- Purpose: to keep the radiant heat of a grill's upper plate off the painted cover above it.
- The plate carries a 700 W heater tube in a square loop, 124 mm on its centreline, and runs at about 200 °C.
- Four stands rise 20 mm from the plate's back at (±63, ±63) mm from its centre, each with an M3 thread.
- A thermostat, 18 mm across, stands at (0, −46) and reaches the level of the stands' tops. Its flat tabs point to the front and rear, and their push-on terminals reach 24 mm from its centre. They must stay accessible and touch nothing earthed.
- The cover's ribs are 6.6 mm above the stands' tops. Sideways there is room for 200 × 200 mm.
- 100,000 a year.

A flat sheet is enough, since the stands already hold it off the plate. I use galvanised steel strip, 0.46 mm thick, pierced and blanked in one stroke of a compound die; at this volume the die pays, and no bend is needed.

The blank is 150 × 172 mm. It reaches about 10 mm beyond the heater tube at the sides and 21 mm at the front and rear, so, except at the thermostat's slot, the hottest part of the plate does not face the cover directly. It weighs about 87 g.

Four 3.6 mm holes take the M3 screws with some play for the casting's tolerance. A slot 24 mm wide and 70 mm long lies over the thermostat: 3 mm clear at each side of its body, and 11 mm beyond the terminals at each end. The corners have a 15 mm radius.

The model, in OpenSCAD:

```openscad
// Heat shield.

$fn = 96;

STANDS = [for (s = [-1, 1], t = [-1, 1]) [s * 63, t * 63]];
DISC_Y = -46;
SHIELD_T = 0.46;
SHIELD_W = 150;
SHIELD_L = 172;
SHIELD_R = 15;
SHIELD_WINDOW = [70, 24];  // length, width
STAND_HOLES = [for (p = STANDS) [p[0], p[1], 3.6]];  // x, y, diameter

module rounded_rect(w, l, r) {
    offset(r = r)
        square([w - 2 * r, l - 2 * r], center = true);
}

// slot along y, length over the round ends
module slot(length, d) {
    hull()
        for (s = [-1, 1])
            translate([0, s * (length - d) / 2])
                circle(d = d);
}

module shield() {
    linear_extrude(height = SHIELD_T)
        difference() {
            rounded_rect(SHIELD_W, SHIELD_L, SHIELD_R);

            for (h = STAND_HOLES)
                translate([h[0], h[1]])
                    circle(d = h[2]);

            // for the thermostat and its receptacles
            translate([0, DISC_Y])
                slot(SHIELD_WINDOW[0], SHIELD_WINDOW[1]);
        }
}

shield();
```
